A servo motor bolts to its machine through this part, which also holds the front shaft bearing and closes the stator; distances run back from the machine's face. That face is 174 mm square, with a bore for a 114.3 h7 spigot 3 high and four M12 corner bolts on a 200 circle. The bearing, 80 outside, lies from 13 to 31 under a cover, 106 across and 9 thick, flush with the spigot, with four M5 screws on a 90 circle and an O-ring in the 80 bore. The octagonal stator, 172 across flats, starts at 55 with a 157.94 collar 3.5 high and four M6 threads on a 171 circle at 22.5° + 90°n; its windings reach forward to 31, between radii 58 and 75. The bearing brings 6.9 kN sideways and 1.3 kN rearwards. Coolant splashes it. 4,000 a year; we pressure-cast up to 120 mm.

At 174 mm the part is too wide for the pressure casting machine, so it is gravity die cast in A356 and turned at both ends. The flange is 16 mm thick. Behind it the octagon tapers to 172 mm, which gives the die its draft and meets the stator flush.

Spigot, bearing seat and stator register are all turned about one axis. The seat's shoulder is 5 mm thick, and 1.3 kN shears it with only 1300/(π x 80 x 5) = 1 MPa. The bearing hub is 102 mm across, which leaves 3.5 mm of metal outside the M5 threads. The room round it is 156 mm wide at the mouth and still clears the windings by 2 mm at their front end.

The M6 bolts enter from the machine's side. Their heads sit in counterbores 7 mm deep, so they stay 1 mm below the mounting face.

CAD program (CadQuery, mm):

```python
"""Front bracket."""

import math
import cadquery as cq

FLANGE = 174
FLANGE_T = 16
FLANGE_R = 12
FLANGE_FILLET = 2
FLANGE_PARTING = 5
FLANGE_EDGE_DRAFT = 6
MOUNT_PCD = 200
MOUNT_D = 13.5
MOUNT_ANGLES = [45 + 90 * k for k in range(4)]
SPIGOT_D = 114.3
SPIGOT_H = 3
LEAD_IN = 0.5
BODY_AF = 172
BODY_R = 5
FRONT_L = 55
BOLT_PCD = 171
BOLT_ANGLES = [22.5 + 90 * k for k in range(4)]
BOLT_CLEAR = 6.6
BOLT_CBORE = 11
BOLT_CBORE_DEPTH = 7
ROOM_D = 156  # inside of the bracket at the mouth
ROOM_DRAFT = 2
ROOM_FILLET = 4
REGISTER_D = 158  # centres the bracket on the stator
REGISTER_DEPTH = 4.5
FRONT_BEARING = (40, 80, 18)  # bore, outside, width
FRONT_BEARING_AT = 13
FRONT_WEB = 14
FRONT_HUB_D = 102
FRONT_HUB_END = 36
FRONT_SHOULDER_D = 71
RETAINER_D = 106
RETAINER_T = 9
RETAINER_SEAT = RETAINER_T - SPIGOT_H
RETAINER_RECESS_D = RETAINER_D + 0.4
O_RING_LEAD_IN = (0.7, 2)  # radial, long
RETAINER_PCD = 90
RETAINER_ANGLES = [90 * k for k in range(4)]
RETAINER_TAP_DEPTH = 15
COLLAR_AT = FRONT_BEARING_AT + FRONT_BEARING[2]
PITCH = {3: 0.5, 4: 0.7, 5: 0.8, 6: 1}


def polar(radius, angle):
    return radius * math.cos(math.radians(angle)), radius * math.sin(math.radians(angle))


def circle_of(diameter, angles):
    return [polar(diameter / 2, a) for a in angles]


def slope(angle):
    return math.tan(math.radians(angle))


def tap_drill(size):
    return round(size - PITCH[size], 1)


def drill_depth(size, thread):
    """Full-diameter depth of the drilled hole under a blind thread."""
    return thread + 3 * PITCH[size]


def octagon(across_flats, corner):
    radius = across_flats / 2 / math.cos(math.radians(22.5))
    points = [polar(radius, 22.5 + 45 * k) for k in range(8)]
    return cq.Sketch().polygon([*points, points[0]]).vertices().fillet(corner).reset()


def section(points, rounds=()):
    """Half section through the axis from (radius, z) points; rounds: (index of a point, radius)."""
    half = cq.Sketch().polygon([*points, points[0]])
    for index, radius in rounds:
        corner = cq.selectors.NearestToPointSelector((*points[index], 0))
        half = half.reset().vertices(corner).fillet(radius)
    return half.reset()


def turned(points, rounds=()):
    return cq.Workplane("XZ").placeSketch(section(points, rounds)).revolve(360, (0, 0, 0), (0, 1, 0))


def tapped_hole(size, thread):
    """A blind tapped hole that runs from z = 0 toward +z."""
    core, depth = tap_drill(size) / 2, drill_depth(size, thread)
    return turned([(0, 0), (size / 2, 0), (size / 2, thread), (core, thread), (core, depth), (0, depth + core / slope(59))])


def drilled(points, diameter, depth):
    """Plain holes that run from z = 0 toward +z."""
    return cq.Workplane("XY").pushPoints(points).circle(diameter / 2).extrude(depth)


FRONT_DRAFT = math.degrees(math.atan((FLANGE - BODY_AF) / 2 / (FRONT_L - FLANGE_PARTING)))
PARTING_R = BODY_R + (FLANGE - BODY_AF) / 2


def front_casting():
    """The front bracket's cast shape."""
    plate = cq.Sketch().rect(FLANGE, FLANGE).vertices().fillet(FLANGE_R).reset()
    casting = (
        cq.Workplane("XY", origin=(0, 0, FLANGE_PARTING))
        .placeSketch(plate)
        .extrude(FLANGE_T + FLANGE_FILLET - FLANGE_PARTING, taper=FRONT_DRAFT)
    )
    casting = casting.union(
        cq.Workplane(cq.Plane((0, 0, FLANGE_PARTING), (1, 0, 0), (0, 0, -1)))
        .placeSketch(plate)
        .extrude(FLANGE_PARTING, taper=FLANGE_EDGE_DRAFT)
    )
    # the back of each corner runs into the body with a fillet
    root, lean = FLANGE / 2 - (FLANGE_T - FLANGE_PARTING) * slope(FRONT_DRAFT), FLANGE_T * slope(FRONT_DRAFT)
    corner = (
        cq.Workplane("XZ")
        .placeSketch(section([(root, FLANGE_T), (FLANGE, FLANGE_T), (FLANGE, 2 * FLANGE_T), (root - lean, 2 * FLANGE_T)], [(0, FLANGE_FILLET)]))
        .extrude(FLANGE / 2, both=True)
    )
    for angle in MOUNT_ANGLES:
        casting = casting.cut(corner.rotate((0, 0, 0), (0, 0, 1), angle))
    casting = casting.union(
        cq.Workplane("XY", origin=(0, 0, FLANGE_PARTING))
        .placeSketch(octagon(FLANGE, PARTING_R))
        .extrude(FRONT_L - FLANGE_PARTING, taper=FRONT_DRAFT)
    )
    # room for the end turns, round the bearing hub
    room = turned(
        [(0, FRONT_L), (ROOM_D / 2, FRONT_L), (ROOM_D / 2 - (FRONT_L - FRONT_WEB) * slope(ROOM_DRAFT), FRONT_WEB),
         (FRONT_HUB_D / 2 + (FRONT_HUB_END - FRONT_WEB) * slope(ROOM_DRAFT), FRONT_WEB), (FRONT_HUB_D / 2, FRONT_HUB_END), (0, FRONT_HUB_END)],
        [(2, ROOM_FILLET), (3, ROOM_FILLET), (4, ROOM_FILLET / 2)],
    )
    return casting.cut(room)


def register(z, way):
    """The bored step at a bracket's mouth, which runs from z the given way."""
    r = REGISTER_D / 2
    return turned([(ROOM_D / 2 - 2, z), (r + LEAD_IN, z), (r, z + way * LEAD_IN), (r, z + way * REGISTER_DEPTH), (ROOM_D / 2 - 2, z + way * REGISTER_DEPTH)])


spigot, recess, seat, shoulder = SPIGOT_D / 2, RETAINER_RECESS_D / 2, FRONT_BEARING[1] / 2, FRONT_SHOULDER_D / 2
bracket = front_casting().union(
    turned([(0, 0), (spigot, 0), (spigot, LEAD_IN - SPIGOT_H), (spigot - LEAD_IN, -SPIGOT_H), (0, -SPIGOT_H)])
)
# retainer recess, bearing seat 80 H7 and its shoulder
bracket = bracket.cut(
    turned([(0, -SPIGOT_H), (recess, -SPIGOT_H), (recess, RETAINER_SEAT), (seat + O_RING_LEAD_IN[0], RETAINER_SEAT),
            (seat, RETAINER_SEAT + O_RING_LEAD_IN[1]), (seat, COLLAR_AT), (shoulder, COLLAR_AT), (shoulder, FRONT_HUB_END), (0, FRONT_HUB_END)])
)
bracket = (
    bracket.cut(register(FRONT_L, -1))
    .cut(drilled(circle_of(MOUNT_PCD, MOUNT_ANGLES), MOUNT_D, FLANGE_T))
    .cut(drilled(circle_of(BOLT_PCD, BOLT_ANGLES), BOLT_CLEAR, FRONT_L))
    .cut(drilled(circle_of(BOLT_PCD, BOLT_ANGLES), BOLT_CBORE, BOLT_CBORE_DEPTH))
)
for x, y in circle_of(RETAINER_PCD, RETAINER_ANGLES):
    bracket = bracket.cut(tapped_hole(5, RETAINER_TAP_DEPTH).translate((x, y, RETAINER_SEAT)))

result = bracket
```
